This panel closes the lower front of a clean-room machine. Operators read two groups of instruments through it, and service staff lift it off.

- Positions are from the machine's centreline and the floor.
- Its front stands 20 mm ahead of the frame. Bosses with M5 threads, 18.5 mm high, stand on the frame at ±545 mm, 214 and 596 mm up.
- Its sides lie flush with side trims 1,180 mm apart. The skin above begins at 701 mm; neighbouring covers end 20 mm over the floor.
- Window frames, screwed on from the front: clear opening 216 × 308 mm, M5 holes 232 × 324 mm apart, centred at −119, 288; and 396 × 130 mm, holes 412 × 146 mm apart, at 294, 201.
- Two snap-in pulls need 72 × 52 mm cut-outs; their catches sit 1.5 mm behind the flange.
- Wiped often. 12 a year.

The panel must look clean, carry two windows and come off by hand. I laser-cut it from brushed 304, which needs no paint that wiping could wear, and fold it on a press brake.

The pulls' catches set the sheet at 1.5 mm. All four edges fold back 20 mm. That stiffens a sheet of 1,180 × 678 mm and brings its edges to the plane of the frame. The blank weighs about (1.22 × 0.718 − 0.126) × 1.5 × 7.9 = 8.9 kg, so two pulls, 631 mm apart, are enough to lift it.

Four 6.5 mm holes take M5 thumb screws into the bosses, with 0.75 mm of play each way for welding errors. The window screws need threads that stay in the skin, since nobody can reach behind it. In 1.5 mm an M5 thread would have less than two turns, so eight 6.4 mm holes take pressed-in clinch nuts instead.

The part in CadQuery (millimetres):

```python
"""Lower skin. The origin is the middle of its outer face, 359 over the floor; y points up, z out of the machine."""

import math
import cadquery as cq

WIDTH = 1180
HALF = WIDTH / 2
SKIRT_Z = 20  # lower edge of the covers
SHEET, FOLD, SEAM = 1.5, 20, 1  # covers: thickness, depth of their folds, half the gap between two


def corners(w, h, u=0, v=0):
    return [(u + i * w / 2, v + j * h / 2) for j in (-1, 1) for i in (-1, 1)]


def fold(plane, edge, length, depth, t):
    """Folds an edge of a sheet that lies under z = 0 down to -depth, at an inside radius of t."""
    outer = 2 * t
    s = math.sqrt(0.5)
    return (
        cq.Workplane(plane)
        .moveTo(edge, 0)
        .threePointArc((edge + outer * s, outer * s - outer), (edge + outer, -outer))
        .lineTo(edge + outer, -depth)
        .lineTo(edge + t, -depth)
        .lineTo(edge + t, -outer)
        .threePointArc((edge + t * s, t * s - outer), (edge, -t))
        .close()
        .extrude(length / 2, both=True)
    )


def pan(w, h, depth, t):
    """A sheet of w x h overall, its outer face at z = 0, folded down on all sides."""
    bend = 2 * t
    flat_w, flat_h = w - 2 * bend, h - 2 * bend
    sheet = cq.Workplane("XY").rect(flat_w, flat_h).extrude(-t)
    for side in (fold("YZ", flat_h / 2, flat_w, depth, t), fold("XZ", flat_w / 2, flat_h, depth, t)):
        sheet = sheet.union(side).union(side.rotate((0, 0, 0), (0, 0, 1), 180))
    return sheet


TUBE = 50
SIDE_X = HALF - FOLD - TUBE / 2
SILL_Z = 675
SILL_TOP = SILL_Z + TUBE / 2
PULL_CUT = (72, 52)
WINDOWS = {"pump": (254, 346, -119, 288), "generator": (434, 168, 294, 201)}
WINDOW_RIM = 19
WINDOW_SCREW = 11
CLINCH_HOLE = 6.4


def make_lower_skin():
    v0, v1 = SKIRT_Z, SILL_TOP - 2 * SEAM
    skin = pan(WIDTH, v1 - v0, FOLD, SHEET)

    # Places on the wall, seen from the middle of the cover
    wall = cq.Workplane("XY", origin=(0, -(v0 + v1) / 2, 0))
    skin = skin.cut(wall.pushPoints(corners(2 * SIDE_X, 382, 0, 405)).circle(6.5 / 2).extrude(-SHEET))
    skin = skin.cut(wall.pushPoints([(-311, 544), (320, 544)]).rect(*PULL_CUT).extrude(-SHEET))
    for w, h, u, v in WINDOWS.values():
        opening = (
            wall.center(u, v)
            .rect(w - 2 * WINDOW_RIM, h - 2 * WINDOW_RIM)
            .extrude(-SHEET)
            .edges("|Z")
            .fillet(2)
        )
        screws = corners(w - 2 * WINDOW_SCREW, h - 2 * WINDOW_SCREW, u, v)
        skin = skin.cut(opening).cut(wall.pushPoints(screws).circle(CLINCH_HOLE / 2).extrude(-SHEET))
    return skin


result = make_lower_skin()
```
